A 50 g quadcopter lands on four feet, one under each motor. They should cushion the landing, grip smooth floors and leave no scratches.

- Datum: the floor, at z 0, on the motor axis; mm.
- The foot fixes into a plastic cup with a flat underside at z 2.4, 6.3 across.
- The cup's floor is 0.8 thick with a round hole, 2.6 in diameter.
- Above that floor the space is 4.8 across, and wires pass 1.4 above it.
- The lowest other part of the craft is only 1 mm off the ground, so the foot must not sag under the standing weight, about 0.12 N each.
- Fitted by hand, with no glue, and replaceable.
- 5 to 40 °C; 400,000 a year.

Silicone is soft enough to cushion and to be pushed through a hole, and it stays so across the temperature range. The foot is pressed in a mould that parts at the dome's rim; the soft head strips out of its pocket.

It is one round shape with three zones. A solid dome, 5.2 across and 2.4 high, touches the floor and bears against the cup's underside. Being solid and short, it hardly yields under 0.12 N. A neck fills the 2.6 hole through the 0.8 floor. A head 3.4 across snaps through and overlaps the hole by 0.4 all round.

The head tapers toward its top, so it starts into the hole easily. It is 1.1 high and stays below the wires.

The model, in build123d:

```python
"""Foot."""

from build123d import *

CUP_BOTTOM = 2.4
CUP_FLOOR = 0.8
FOOT_D = 5.2
FOOT_NECK_D, FOOT_HEAD_D, FOOT_HEAD_H = 2.6, 3.4, 1.1

floor = CUP_BOTTOM + CUP_FLOOR
with BuildPart() as foot:
    with BuildSketch(Plane.XZ):
        with BuildLine():
            Polyline((FOOT_D / 2, CUP_BOTTOM), (FOOT_NECK_D / 2, CUP_BOTTOM), (FOOT_NECK_D / 2, floor), (FOOT_HEAD_D / 2, floor), (FOOT_HEAD_D / 2, floor + 0.3),
                     (FOOT_NECK_D / 2 - 0.2, floor + FOOT_HEAD_H), (0, floor + FOOT_HEAD_H), (0, 0))
            TangentArc((0, 0), (FOOT_D / 2, CUP_BOTTOM), tangent=(1, 0))
        make_face()
    revolve(axis=Axis.Z)

result = foot.part
```
